This disc joins a motor's outer rotor ring to its sun gear; 5 N m at peak, 1,548 rpm. z = 0 is its tail, 0.9 mm above an encoder chip that reads an 8 × 3 mm magnet.

- Sun gear: steel stub, 7.97 mm, from z = 3.5 to 17.9; a 6.97 mm hexagon on its first 4.8 mm.
- Bearing: 12 × 18 × 4 mm, from z = 9.2. In front of it the way narrows to 15 mm.
- Rotor ring: bore 85.8 mm, with an 84.4 mm lip below z = 10.2. It holds 30 magnets, 7.2 mm wide, from z = 11.3, inner faces 40.9 mm out.
- Fixed neighbours: a plate up to z = 5.5 with a 13 mm hole and a rim, 85.2 mm inside, up to z = 9; the winding down to z = 8.5, out to 39.4 mm radius, and its steel core from z = 11.3, out to 40.5 mm radius; the bearing's case from z = 9.2.

The magnets pull hard at assembly, so the rotor must be lowered and drawn under control. Make it light. 1,000 a year.

Only 3 mm lies between plate and winding, so the web is 1.5 mm thick, from z = 6.2 to 7.7. Six 16 mm windows take out about 5 g. I use 7075-T6, because the journal is just 2 mm thick round the stub.

The stub is bonded, not pressed, so the nose bears no standing stress. At 5 N m the bond sees 1,250 N on about 234 mm², or 5.3 N/mm², and a broached 7 mm hexagon drives as well.

The rim is bonded in the rotor ring between its lip and the magnets. Thirty gaps, 7.4 mm wide, leave fingers 2.5 mm high, which space the magnets and drive them. Three M3 threads on a 22 mm circle, in a thickened pad, take the ram that lowers and draws the rotor.

The disc is turned from both ends, and its windows and gaps are milled. Journal, stub bore and rim seat are then finished in one chucking, so they run true.

The part in FreeCAD (millimetres):

```python
"""Rotor disc. The solid's z = 0 is its tail; the levels named _Z count from 11.5 mm below it."""

import math
import FreeCAD as App
import Part
from FreeCAD import Vector

EDGE = 0.2  # broken edge
LEAD_IN = 0.4  # on the web's outer edge, on the tail's side
BOND = 0.06  # off a diameter that is bonded with epoxy
BALL_PRESS = 0.01
MOUTH = 0.4  # a tapped hole's chamfer, over its diameter
REAR_BEARING = (12, 18, 4, 13.9, 16.2)  # 6701
JOURNAL_D = REAR_BEARING[0] + BALL_PRESS
REAR_BEARING_Z = 20.7
STACK_Z = 22.8
POLES = 30
MAGNET_W = 7.2
YOKE_BORE_D = 85.8
YOKE_LIP_Z = 21.7
TAIL_D, TAIL_Z = 11, 11.5
WEB_Z, WEB_T, WEB_D = 17.7, 1.5, 84
WEB_PAD_D, WEB_PAD_Z = 30, 20.1
JACK_PCD, JACK_COUNT, JACK_M = 22, 3, 3  # threads for the ram that lowers and draws the rotor
DISC_BORE_D = 82
FINGER_H, FINGER_PLAY = 2.5, 0.2  # the fingers lengthen the yoke's seat, and space and drive the magnets
WINDOW_D, WINDOW_PCD, WINDOWS = 16, 56, 6
DISC_SHOULDER_D, DISC_NOSE_D = 13.6, 11.8
SUN_Z = 29.4
STUB_SEAT_D = 8
STUB_FLOOR_Z = 19.5
HEX_AF = 7
SENSOR_MAGNET_D, SENSOR_MAGNET_H = 8, 3  # the steel stub behind it takes part of its field
AXIS = Vector(0, 0, 1)


def ring_of(count):
    return [k * 360 / count for k in range(count)]


def around(shape, count):
    """Copies of the shape, evenly spaced about the axis."""
    return [shape.rotated(Vector(), AXIS, a) for a in ring_of(count)]


def chamfered(corners):
    """(diameter, level) points of a turned outline; a third number chamfers that corner."""
    points = []
    for k, (d, z, *size) in enumerate(corners):
        for other in (corners[k - 1], corners[(k + 1) % len(corners)]) if size else ():
            share = size[0] / math.hypot((other[0] - d) / 2, other[1] - z)
            points.append((d + (other[0] - d) * share, z + (other[1] - z) * share))
        points += [] if size else [(d, z)]
    return points


def half_section(corners, datum=0):
    """The face of a turned piece whose own z = 0 lies at the level datum."""
    points = [Vector(d / 2, 0, z - datum) for d, z in chamfered(corners)]
    return Part.Face(Part.makePolygon(points + points[:1]))


def hexagon(flats):
    """A hexagon with a corner on the x axis."""
    radius = flats / 2 / math.cos(math.radians(30))
    points = [Vector(radius * math.cos(math.radians(a)), radius * math.sin(math.radians(a)), 0) for a in ring_of(6)]
    return Part.Face(Part.makePolygon(points + points[:1]))


REAR_TOP_Z = REAR_BEARING_Z + REAR_BEARING[2]
WEB_TOP_Z, FINGER_Z = WEB_Z + WEB_T, STACK_Z + FINGER_H
DISC_SEAT_D, MAGNET_POCKET_D = YOKE_BORE_D - BOND, SENSOR_MAGNET_D + 0.1

disc = half_section([(TAIL_D, TAIL_Z, EDGE), (TAIL_D, WEB_Z), (WEB_D, WEB_Z, LEAD_IN), (WEB_D, YOKE_LIP_Z), (DISC_SEAT_D, YOKE_LIP_Z, EDGE), (DISC_SEAT_D, FINGER_Z),
                     (DISC_BORE_D, FINGER_Z), (DISC_BORE_D, WEB_TOP_Z), (WEB_PAD_D, WEB_TOP_Z), (WEB_PAD_D, WEB_PAD_Z), (DISC_SHOULDER_D, WEB_PAD_Z),
                     (DISC_SHOULDER_D, REAR_BEARING_Z), (JOURNAL_D, REAR_BEARING_Z), (JOURNAL_D, REAR_TOP_Z), (DISC_NOSE_D, REAR_TOP_Z), (DISC_NOSE_D, SUN_Z, 1.5 * EDGE),
                     (STUB_SEAT_D, SUN_Z, 1.5 * EDGE), (STUB_SEAT_D, TAIL_Z + SENSOR_MAGNET_H), (MAGNET_POCKET_D, TAIL_Z + SENSOR_MAGNET_H),
                     (MAGNET_POCKET_D, TAIL_Z, 1.5 * EDGE)], TAIL_Z).revolve(Vector(), AXIS, 360)

# the hexagon's flats stand in the lower end of the stub's bore, which turns off its corners
flats = Part.makeCylinder(STUB_SEAT_D / 2, STUB_FLOOR_Z - TAIL_Z - SENSOR_MAGNET_H, Vector(0, 0, SENSOR_MAGNET_H))
flats = flats.cut(hexagon(HEX_AF).extrude(Vector(0, 0, SUN_Z - TAIL_Z)))
disc = disc.fuse(flats).removeSplitter()

slot_w = MAGNET_W + FINGER_PLAY
slot = Part.makeBox(6, slot_w, FINGER_H, Vector(DISC_BORE_D / 2 - 3, -slot_w / 2, STACK_Z - TAIL_Z))
disc = disc.cut(around(slot, POLES))

window = Part.makeCylinder(WINDOW_D / 2, SUN_Z - TAIL_Z, Vector(WINDOW_PCD / 2, 0, 0))
disc = disc.cut(around(window, WINDOWS))

pad_top = WEB_PAD_Z - TAIL_Z
jack_hole = Part.makeCylinder(JACK_M / 2, pad_top, Vector(JACK_PCD / 2, 0, 0))
jack_mouth = Part.makeCone(JACK_M / 2, (JACK_M + MOUTH) / 2, MOUTH / 2, Vector(JACK_PCD / 2, 0, pad_top - MOUTH / 2))
disc = disc.cut(around(jack_hole, JACK_COUNT)).cut(around(jack_mouth, JACK_COUNT))

result = disc
Part.show(result)
```
